- The arm that carries one hand in dips, and lies against the wall bars in pull-ups. Two per frame, 6,000 a year.
- Datum: its top end, which meets the underside of a 38.1 mm square arm.
- Rear face: in pull-ups it bears on a rung centred 400 to 480 mm down. Nothing may stand out of it.
- Front face: a brace from 23 to 50 mm down; a forearm pad with two M8 threads in its back, 155 and 355 mm down; a 26.9 mm upright handle centred 478 mm down.
- Inner side: a 38.1 mm square crossmember, over the top 38.1 mm.
- Bottom end: a 38.1 mm square plate with the dip handle.
- Load: 600 N towards the rear face, 597 mm below the datum; no set at 1.5 times this.

I use 38.1 x 2.5 mm square tube in S355, sawn to 515 mm. That carries the rear face 35 mm past the lowest rung's centre and leaves a seat for the upright handle.

The pad's bolts must not touch the rungs. Each hole is drilled 9 mm through both walls, then the rear wall alone is opened to 14.5 mm. A 13 mm socket head goes in through the rear and seats on the inside of the front wall, and the rear face stays flat.

These holes make the weakest section. At the upper one, 155 mm down, the moment is 600 N x 442 mm = 265 N m. With both holes taken out, the modulus is about 2,700 mm³, so the stress is 98 MPa, or 147 MPa at 1.5 times the load, against a yield of 355 MPa.

The model, in CadQuery:

```python
"""Dip arm. The pad lies on its -y wall; the bolts go in through the other, and bear inside the tube.

z = 0 is the bottom end, with the dip handle; the brief's datum, the top end, is at z = 515.
"""

import cadquery as cq

TUBE = 38.1
WALL = 2.5  # for the braced corners, which carry 360 N m each in dips
BORE_R = 0.5
DIP_ARM = 515
PAD_UP = 260  # a forearm pad's middle, above the dip arm's end
BOLT_PITCH, BOLT_HOLE = 200, 9  # M8 clearance
HEAD_HOLE = 14.5  # lets a bolt's head into the dip arm, whose rear face stays flat for the rungs
BOLTS = (-BOLT_PITCH / 2, BOLT_PITCH / 2)
DIP_ARM_HOLES = [PAD_UP + b for b in BOLTS]


def box_tube(depth, length, holes, hole_d=BOLT_HOLE, wall=WALL):
    """Frame tube along z, with holes through both walls along y."""
    tube = cq.Workplane("XY").rect(TUBE, depth).extrude(length).edges("|Z").fillet(wall + BORE_R)
    bore = (
        cq.Workplane("XY")
        .rect(TUBE - 2 * wall, depth - 2 * wall)
        .extrude(length)
        .edges("|Z")
        .fillet(BORE_R)
    )
    bolt_holes = (
        cq.Workplane("XZ")
        .pushPoints([(0, z) for z in holes])
        .circle(hole_d / 2)
        .extrude(depth, both=True)
    )
    return tube.cut(bore).cut(bolt_holes)


head_holes = (
    cq.Workplane("XZ")
    .pushPoints([(0, z) for z in DIP_ARM_HOLES])
    .circle(HEAD_HOLE / 2)
    .extrude(-TUBE)
)
arm = box_tube(TUBE, DIP_ARM, DIP_ARM_HOLES).cut(head_holes)

result = arm
```
